- Datum: centre of the back face, z outward, y up.
- The part plugs into a Type 2 cable connector and insulates five contacts at 230 V.
- Connector, IEC 62196-2: D-shaped block, 51.6 across at the foot, 50.7 at the face (z 40), flat about 18.6 up. Bores 29 deep: nominal 14.5 at (0, 0), (±16, 0), (±8, -13.9); 10 at (±8, 11.2).
- Contact collars, 6 long from z 2.5: 8.2 across with 6 mm pins at (0, 0), (±16, 0); 5.2 with 3 mm pins at (±8, 11.2). They carry O-rings 6 x 1.5 on a 6.1 root and 3.5 x 1.2 on 3.6.
- Retainer plate behind them: z 0 to 2.5, radius 23.6.
- Two housing halves close on it: channel z -0.3 to 3.8, radius 27.5, flat 20.5 up, narrowing with depth; end opening radius 25.95. Sealant goes in the channel.
- 100 N along z; 100 N down, 100 mm beyond the face; 20,000 yearly.

The face is fixed by the standard, so the freedom lies behind it. PA6-GF30 V0 insulates, resists flame and is stiff. The part is moulded along its axis without slides.

A 2 mm flange of radius 27.35 overlaps the end opening by 1.4 mm; if only a tenth of those 230 mm² bears, 100 N gives 4 MPa. Eight crush ribs stand 0.05 mm past the channel's wall and take up the play. A 1.5 mm step behind the flange leaves room for the sealant.

The back is hollowed to z 8.5, which leaves a 2.5 mm floor under the bores, and six 4.4 mm cores thin the thick places between them. The contact seats stand in this hollow with walls 1.5 mm thick. They open at 8.4 and 5.4 mm, with cones that ease the O-rings in, and squeeze them by 25 and 27%. Holes of 6.2 and 3.2 mm leave a shoulder that stops each collar.

Draft takes the large bores from 14.7 at the mouth to 14.2 at the floor, which a gauge must confirm.

The model, in CadQuery:

```python
"""Type 2 nose."""

import math
import cadquery as cq

BODY_R = 29.5
BODY_FLAT = 22.5
BODY_CORNER = 10
WALL = 2.5
DRAFT = 1
CORE_DRAFT = 0.5
PLAY = 0.1
FIT = 0.15
RIB_T = 1.5
CHANNEL_WALL = 2
FOOT, NOSE_TAPER, NOSE_EDGE, BORE_EDGE = 3.7, 0.7, 0.8, 0.3
BEAD_W = 1.5
FLANGE_Z = 3.5
SKIRT = 2
CRUSH_D, CRUSH, CRUSH_RIBS = 1, 0.05, 6  # ribs on the flange's round side, on which the shells close; two more stand on its flat
CORE_D = 4.4
T2_L, T2_DEPTH, T2_BORE, T2_SMALL_BORE = 40, 29, 14.5, 10
T2 = {"L1": (-16, 0), "N": (16, 0), "PE": (0, 0), "CP": (8, 11.2), "PP": (-8, 11.2), "L2": (-8, -13.9), "L3": (8, -13.9)}
T2_SEAT_Z = WALL
T2_CORES = [(0, 14.3), (0, -21.2), (-17.3, 11), (17.3, 11), (-18.4, -10.6), (18.4, -10.6)]
# diameters of each pin and its collar
POWER_PIN = (6, 8.2)
EARTH_PIN = (6, 8.2)
PILOT_PIN = (3, 5.2)
COLLAR_L = 6
LEAD_IN = 0.3
PINS = {"L1": POWER_PIN, "N": POWER_PIN, "PE": EARTH_PIN, "CP": PILOT_PIN, "PP": PILOT_PIN}


def dee(inset, z=0):
    """The body's section at z, a circle with a flat top, drawn in by inset."""
    r, flat = BODY_R - inset, BODY_FLAT - inset
    # centre of the right corner's arc, and where that arc meets the circle
    to_corner = BODY_R - BODY_CORNER
    cy = BODY_FLAT - BODY_CORNER
    cx = math.sqrt(to_corner**2 - cy**2)
    tx, ty = cx * r / to_corner, cy * r / to_corner
    return (
        cq.Workplane("XY", origin=(0, 0, z))
        .moveTo(cx, flat)
        .lineTo(-cx, flat)
        .tangentArcPoint((-tx, ty), relative=False)
        .threePointArc((0, -r), (tx, ty))
        .tangentArcPoint((cx, flat), relative=False)
        .close()
    )


def posts(points, d, start, end, draft=CORE_DRAFT):
    """Round bosses or cores, of diameter d at start, narrowing by draft on the way to end."""
    length = abs(end - start)
    end_r = d / 2 - length * math.tan(math.radians(draft))
    post = cq.Solid.makeCone(d / 2, end_r, length, cq.Vector(0, 0, start), cq.Vector(0, 0, end - start))
    return cq.Workplane("XY").pushPoints(points).eachpoint(lambda loc: post.moved(loc))


def lead_in(at, d, z):
    """The cone that eases an O-ring into a bore."""
    return posts([at], d + 2 * LEAD_IN, z, z + 2 * LEAD_IN, 35)


def nose_flange():
    """The seat for a bead of sealant, and the flange, which lie in a channel of the shells."""
    flange_t = FLANGE_Z - BEAD_W
    inset = CHANNEL_WALL - CRUSH + CRUSH_D / 2
    round_ribs = (
        cq.Workplane("XY", origin=(0, 0, BEAD_W))
        .polarArray(BODY_R - inset, 150, 240, CRUSH_RIBS)
        .circle(CRUSH_D / 2)
        .extrude(flange_t)
    )
    flat_ribs = (
        cq.Workplane("XY", origin=(0, 0, BEAD_W))
        .pushPoints([(x, BODY_FLAT - inset) for x in (-BODY_FLAT / 2, BODY_FLAT / 2)])
        .circle(CRUSH_D / 2)
        .extrude(flange_t)
    )
    return (
        dee(FOOT)
        .extrude(BEAD_W)
        .union(dee(CHANNEL_WALL + FIT, BEAD_W).extrude(flange_t))
        .union(round_ribs)
        .union(flat_ribs)
    )


def type_2_hollow():
    """The back of the Type 2 nose, cored out round the contact seats."""
    floor = T2_L - T2_DEPTH - WALL
    hollow = dee(FOOT + SKIRT).extrude(floor, taper=DRAFT)
    for net, (_, collar) in PINS.items():
        seat = collar + 2 * PLAY
        hollow = (
            hollow.cut(posts([T2[net]], seat + 2 * RIB_T, T2_SEAT_Z, floor, -DRAFT))
            .union(posts([T2[net]], seat, T2_SEAT_Z, T2_SEAT_Z + COLLAR_L + FIT))
            .union(lead_in(T2[net], seat, T2_SEAT_Z))
        )
    return hollow.union(posts(T2_CORES, CORE_D, floor, T2_L - WALL))


part = (
    dee(FOOT, FLANGE_Z)
    .extrude(T2_L - FLANGE_Z, taper=NOSE_TAPER)
    .faces(">Z")
    .edges()
    .fillet(NOSE_EDGE)
    .union(nose_flange())
)
for net, at in T2.items():
    bore = T2_SMALL_BORE if net in ("CP", "PP") else T2_BORE
    part = part.cut(posts([at], bore + 2 * PLAY, T2_L, T2_L - T2_DEPTH))
# the bores' rims are the only closed edges of the front face
part = part.faces(">Z").edges().filter(lambda e: e.IsClosed()).fillet(BORE_EDGE)
part = part.cut(type_2_hollow())
for net, (d, _) in PINS.items():
    pin_hole = (
        cq.Workplane("XY", origin=(0, 0, T2_SEAT_Z))
        .center(*T2[net])
        .circle(d / 2 + PLAY)
        .extrude(T2_L - T2_SEAT_Z)
    )
    part = part.cut(pin_hole)

result = part
```
